Dust must not enter a robot's base round its connector panel. A seal is wanted between the panel and the cast face behind it.

Measured from the centre of the opening:

- The opening is 106 mm wide and 96 high, with 8 mm corner radii.
- The panel is 129 × 122 mm. Four screws at ±58 and ±54 mm hold it, each through a 9 mm washer that sets the gap at 1 mm.
- The panel is drawn out every few years for new batteries. The seal must stay with it and seal again afterwards.
- The cast face is machined; the panel is painted.
- Indoor use, no splash water.
- 1,000 a year.

A seal that is squeezed into a fixed gap and used again should be soft and closed-celled. Self-adhesive EPDM foam suits that, and it stays on the panel when this is drawn out. It is cut flat on a steel-rule die, a cheap tool for a plain frame.

The foam is 1.5 mm thick. In the 1 mm gap it is squeezed by a third, while the washers take the screws' force. The frame's inner edge follows the opening, 106 × 96 mm with 8 mm corners, so nothing hangs into the hole.

A 5 mm land makes the outside 116 × 106 mm with 13 mm corners. These rounded corners pass inside the screws with 1.6 mm to spare to the washers, so the frame needs no screw holes and is unbroken.

The model, in FreeCAD:

```python
"""Panel gasket, uncompressed. x runs across the opening and y up; the centre of the opening is at (0, 66). The side at z = 0 sticks to the panel."""

import FreeCAD as App
import Part
from FreeCAD import Vector


def both(value):
    return -value, value


BOX_WINDOW, WINDOW_R = (both(53), (18, 114)), 8
PANEL_AT = (0, sum(BOX_WINDOW[1]) / 2)
GASKET = 1.5
GASKET_LAND = 5

GASKET_EDGES = [(*[high - low + 2 * land for low, high in BOX_WINDOW], WINDOW_R + land) for land in (GASKET_LAND, 0)]


def rounded_plate(width, height, radius, thickness):
    x, y = PANEL_AT
    plate = Part.makeBox(width, height, thickness, Vector(x - width / 2, y - height / 2, 0))
    corners = [e for e in plate.Edges if abs(e.CenterOfMass.z - thickness / 2) < 1e-6]
    return plate.makeFillet(radius, corners)


thickness = GASKET
outer, opening = [rounded_plate(*edge, thickness) for edge in GASKET_EDGES]

result = outer.cut(opening)
Part.show(result)
```
